This is the moving jaw of a clamp that holds welding torches with barrels of 18 to 35 mm against an identical vee in a fixed jaw. It must open like a gate, so that the torch goes in from the side. On one side, 28.5 mm from the barrel's axis, it hinges on an M6 eye bolt whose eye is 14 mm across and 7 mm thick, on a 6 x 24 mm pin. On the other side, at the same distance, a second M6 bolt swings in from the end, and its knurled nut presses with a 12 mm collar. Tightened by hand, each bolt pulls with up to 1 kN. The torch warms the jaw. 200 a year are needed.

The barrels set the vee. It is 26 mm wide at the mouth and 10 mm deep. An 18 mm barrel then keeps the two jaws 2.7 mm apart, so they still clamp, and a 35 mm barrel touches the flanks 3 mm inside their edges.

6061 aluminium is milled easily and stands the warmth. The jaw is 24 mm thick, as long as the pin. Behind the vee it is 28 mm high, which leaves about 19 mm at the root. Even if each bolt's 1 kN acted on the full 28.5 mm, the stress there would be only 20 MPa. The ears are 15 mm high.

The hinge end has a 7.2 mm fork for the eye. Its corner towards the fixed jaw is rounded to 7.5 mm about the pin, so it can swing open without catching. The other end has an open notch, 6.4 mm wide and 11 mm deep. The bolt swings in there once its nut is eased, and the nut never has to come off.

The part in build123d (millimetres):

```python
"""Loose vee."""

import math
from dataclasses import dataclass
from build123d import *

Z = Vector(0, 0, 1)
CUT = Mode.SUBTRACT
PITCH = {3: 0.5, 4: 0.7, 5: 0.8, 6: 1, 8: 1.25, 10: 1.5}  # ISO metric coarse
DRILL_POINT = 118


@dataclass
class Hole:
    """A hole from its mouth along a way. A tapped one is drawn at its major diameter."""
    at: tuple
    way: Vector
    d: float
    depth: float
    tap: bool = False
    blind: bool = False
    ream: bool = False
    fine: float = 0
    counterbore: tuple = None
    countersink: float = 0

    @property
    def pitch(self):
        return self.fine or PITCH[self.d]

    @property
    def drill(self):
        return round(self.d - self.pitch, 2) if self.tap else round(self.d - 0.2, 2) if self.ream else self.d

    @property
    def drill_depth(self):
        return self.depth + (3 * self.pitch if self.tap else 0.5 if self.ream else 0) * self.blind

    @property
    def point(self):
        return self.drill / 2 / math.tan(math.radians(DRILL_POINT / 2))


ARM_D = 26
VEE_L = 72
VEE_T = 24
VEE_H = 28
VEE_EAR = 15
VEE_DEEP = 10
VEE_MOUTH = 26
VEE_SHOULDER = 18
VEE_ROOT = 3.5
VEE_SCREW = (VEE_L - VEE_EAR) / 2
VEE_SCREW_D = 6
FORK_W = 7.2
VEE_PIN = Hole((-VEE_SCREW, VEE_EAR / 2, VEE_T / 2), -Z, VEE_SCREW_D, VEE_T, ream=True)
VEE_FORK, VEE_NOTCH = (-1, FORK_W, VEE_EAR), (1, VEE_SCREW_D + 0.4, 11)  # slots in the ends: side, width, depth


def at(point, way=Z, across=None):
    """The place whose z points along way."""
    return Location(Plane(origin=point, x_dir=across, z_dir=way))


def block(x0, x1, y0, y1, z0, z1, mode=Mode.ADD):
    with Locations(((x0 + x1) / 2, (y0 + y1) / 2, (z0 + z1) / 2)):
        Box(abs(x1 - x0), abs(y1 - y0), abs(z1 - z0), mode=mode)


def polygon(points, plane=Plane.XY):
    with BuildSketch(plane, mode=Mode.PRIVATE) as sketch:
        with BuildLine():
            Polyline(*points, close=True)
        make_face()
    return sketch.sketch


def chamfered(outline):
    """(radius, z) points of a turned outline given as (diameter, z) or (diameter, z, chamfer)."""
    points = [Vector(p[0] / 2, p[1]) for p in outline]
    out = []
    for k, (p, given) in enumerate(zip(points, outline)):
        out += [p + (q - p).normalized() * given[2] for q in (points[k - 1], points[(k + 1) % len(points)])] if len(given) > 2 else [p]
    return [(p.X, p.Y) for p in out]


def drill(holes):
    for hole in holes:
        steps = [(0, -1), (hole.d, -1), (hole.d, hole.depth)]
        if hole.counterbore:
            wide, deep = hole.counterbore
            steps[1:2] = [(wide, -1), (wide, deep), (hole.d, deep)]
        if hole.countersink:
            steps[1:2] = [(hole.countersink + 2, -1), (hole.d, (hole.countersink - hole.d) / 2)]
        if hole.blind and hole.drill < hole.d:
            steps += [(hole.drill, hole.depth), (hole.drill, hole.drill_depth)]
        steps.append((0, hole.drill_depth + hole.point * hole.blind))
        add(at(hole.at, hole.way) * Solid.revolve(polygon(chamfered(steps), Plane.XZ).face(), 360, Axis.Z), mode=CUT)


def vee_outline():
    """The forked end, at -x, is rounded about its pin."""
    half = [(VEE_MOUTH / 2, 0), (VEE_L / 2, 0), (VEE_L / 2, VEE_EAR), (VEE_SHOULDER, VEE_EAR), (ARM_D / 2, VEE_H)]
    with BuildSketch(mode=Mode.PRIVATE) as outline:
        add(polygon([(0, VEE_DEEP)] + half + [(-x, y) for x, y in half[::-1]]))
        fillet(outline.vertices().filter_by(lambda v: abs(v.X) < 1), VEE_ROOT)
        fillet(outline.vertices().filter_by(lambda v: abs(abs(v.X) - VEE_SHOULDER) < 0.1), VEE_ROOT)
        fillet(outline.vertices().group_by(Axis.X)[0].sort_by(Axis.Y)[0], VEE_EAR / 2)
    return outline.sketch


slots = [VEE_FORK, VEE_NOTCH]
holes = ()

with BuildPart() as clamp:
    extrude(vee_outline(), VEE_T / 2, both=True)
    for side, width, deep in slots:
        block(side * VEE_L / 2, side * (VEE_L / 2 - deep), 0, VEE_H, -width / 2, width / 2, CUT)
    drill([VEE_PIN, *holes])

result = clamp.part
```
